Two vertical legs of a conveyor stand, 35 mm square steel tubes at 245 mm between centres, must stay parallel so that lower legs can slide inside them. Design the member that ties them together, centred 141 mm above their lower ends and leaving their bores free. When the stand is levelled, a jack screw 35 mm outside each leg's axis carries up to 500 N and so bends the frame with 500 × 35 = 17.5 N m. The workshop is dry, with wood dust, and takes 200 of these a year.

A straight piece between two flat faces needs only a saw cut at each end. The gap is 245 − 35 = 210 mm, so that is the length. I use 35 mm square S235 tube with a 2 mm wall: its faces lie flush with the legs, and its ends butt against them without any shaping. It is welded in and painted with the stand.

Even if this bar took the whole 17.5 N m, its section modulus of about 2,640 mm³ keeps the stress to 6.6 MPa.

Welding both ends closes the tube. A 4 mm hole through one wall, at mid-length, lets the heated air out, which would otherwise blow through the last of the weld. It is on the underside, where dust cannot settle into it.

CAD program (CadQuery, mm):

```python
"""Crossbar, drawn on end: its length runs along z, with the origin at its middle, and its underside faces -y."""

import cadquery as cq

LEG_SPAN = 245
LEG = 35
TUBE_WALL = 2
TUBE_R = 3
VENT_D = 4  # in the crossbar's underside

CROSSBAR_L = LEG_SPAN - LEG


def square_tube(size, length):
    bore = size - 2 * TUBE_WALL
    outer = cq.Workplane("XY").box(size, size, length).edges("|Z").fillet(TUBE_R)
    inner = cq.Workplane("XY").box(bore, bore, length).edges("|Z").fillet(TUBE_R - TUBE_WALL)
    return outer.cut(inner)


def make_crossbar():
    return (
        square_tube(LEG, CROSSBAR_L)
        .copyWorkplane(cq.Workplane("XZ", origin=(0, -LEG / 2, 0)))
        .hole(VENT_D, 2 * TUBE_WALL)
    )


result = make_crossbar()
```
